- Needed: a side guide for the right edge of a 64 mm wide, 0.6 mm thick brass strip passing through a stamping die.
- Datum: die centre for x (across the strip) and y (along the feed); die face for height.
- The strip's edge runs at x = 32. Its underside moves between 0 and 4 mm above the die face at every stroke, up to 400 a minute, and pushes sideways only lightly.
- The guide stands in a window 8.06 x 44.06 mm, 0.53 mm corner radii, centred at (36.2, 22), through the 25 mm die plate.
- At the window's near end, y = 0, a 5.5 mm round recess is sunk 5.1 mm into the plate's underside. A flat backing plate closes the window from below.
- When the die shuts, a pocket in the plate above comes down over the guide: x 31.5 to 43.5, y -3.5 to 46.5, roof 7.6 mm above the die face.
- Oiled strip. 20 guides a year.

The guide must face the strip's edge through its whole 4 mm lift. The raised strip's top is 4.6 mm above the die face, so the guide stands 6 mm proud. That is 1.4 mm more than the strip needs and 1.6 mm short of the pocket's roof.

It is an O1 bar, milled, hardened and ground to 8 x 44 mm, 31 mm tall. The window leaves 0.03 mm a side. The inner face then lies at x = 32.2, giving the strip 0.2 mm of room.

One section runs over the full height, so the flanks can be ground straight through. The only projection is a heel at the foot of the near end, 4 mm wide, 1.5 mm out and 5 mm high. It sits in the round recess, and the backing plate closes it in, so the rising strip cannot draw the guide out and no screw is needed.

The upright corners have 0.5 mm radii, and the top edges at both ends are rounded to 1 mm.

CAD program (FreeCAD, mm):

```python
"""Long guide, built about the centre of its 8 x 44 section, which stands at (36.2, 22) in the die.

z = 0 is its foot, 25 mm below the die face.
"""

import FreeCAD as App
import Part
from FreeCAD import Vector

DIE_T = 25
CORNER = 0.5
NOSE = 1
HEEL_W = 4
HEEL_OUT = 1.5
HEAD_H = 5
LONG_GUIDE = (36.2, 22, 8, 44)
GUIDE_H = 6


def block(box, height, radius=CORNER):
    x, y, w, l = box
    solid = Part.makeBox(w, l, height, Vector(x - w / 2, y - l / 2, 0))
    uprights = [e for e in solid.Edges if abs(e.CenterOfMass.z - height / 2) < 1e-6]
    return solid.makeFillet(radius, uprights)


def heel_width(width):
    return min(HEEL_W, width - 2 * CORNER)


def heeled_block(box, height, heel_z, heel_h=HEAD_H, nose_at=None):
    """An upright block with a heel on its near side; nose_at rounds two edges of its bottom (0) or top (-1)."""
    x, y, w, l = box
    solid = block(box, height)
    if nose_at is not None:
        nose_z = (0, height)[nose_at]
        side = Part.makeBox(2 * w, l, height, Vector(x - w, y - l / 2, 0))
        edges = [
            e for e in side.Edges
            if abs(e.CenterOfMass.x - x) < 1e-6 and abs(e.CenterOfMass.z - nose_z) < 1e-6
        ]
        solid = solid.common(side.makeFillet(NOSE, edges))
    heel_w = heel_width(w)
    heel = Part.makeBox(heel_w, HEEL_OUT, heel_h, Vector(x - heel_w / 2, y - l / 2 - HEEL_OUT, heel_z))
    return solid.fuse(heel).removeSplitter()


box = LONG_GUIDE

guide = heeled_block((0, 0, *box[2:]), DIE_T + GUIDE_H, 0, nose_at=-1)

result = guide
Part.show(result)
```
